This guide steadies the drive rod of a dry cryocooler, a hardened stainless rod 11.96 mm in diameter that slides 25 mm up and down at 72 cycles a minute. It sits in an aluminium housing, in a 16.00 mm bore that runs 22 mm up from a shoulder with a 13 mm hole; a second guide, fitted afterwards, rests on the housing at the top of that bore and must not be lifted off its seat. The crank pushes with 370 N up to 12.5 mm off the rod's axis, and a support 55.5 mm below the middle of the 16 mm bore takes the other half of the couple, so 370 × 12.5 / 55.5 = 83 N presses sideways here, for 8,000 hours in oil-free helium at 10 to 40 °C; 400 are needed a year.

At 2 × 25 mm × 1.2 Hz = 60 mm/s, 8,000 hours is about 1,700 km of dry sliding. The bush is therefore turned from a filled bearing grade of PEEK. Even if it carries the whole side load, the pressure is only 83 / (12 × 21.8) = 0.32 MPa.

The outside is 16.09 mm, a press fit of 0.09 mm that needs no screw or glue, and a 0.5 mm chamfer starts it in the seat. Pressing closes the bore by about the same amount. It is therefore turned to 12.12 mm and ends near 12.03 mm, 0.07 mm over the rod. Turned straight to 12.03 mm, it would close to 11.94 mm and grip the rod.

The length of 21.8 mm uses nearly the whole seat for bearing area. It stays 0.2 mm short so that the second guide lands on the housing and not on this bush.

The part in CadQuery (millimetres):

```python
"""Lower bush. Shut in between its shoulder and the upper bush."""

import cadquery as cq

ROD_D = 12
ROD_FIT = ROD_D - 0.04
LOWER_BUSH_D = 16
LOWER_BUSH_Z = 100.5
UPPER_BUSH_Z = 122.5
LOWER_BUSH_L, BUSH_PRESS, BUSH_PLAY = UPPER_BUSH_Z - LOWER_BUSH_Z - 0.2, 0.09, 0.07

seat = LOWER_BUSH_D
length = LOWER_BUSH_L

result = (
    cq.Workplane("XY")
    .circle((seat + BUSH_PRESS) / 2)
    .extrude(length)
    .faces("<Z")
    .edges()
    .chamfer(0.5)
    .faces(">Z")
    .workplane(centerOption="CenterOfMass")
    .hole(ROD_FIT + BUSH_PLAY + BUSH_PRESS)
)
```
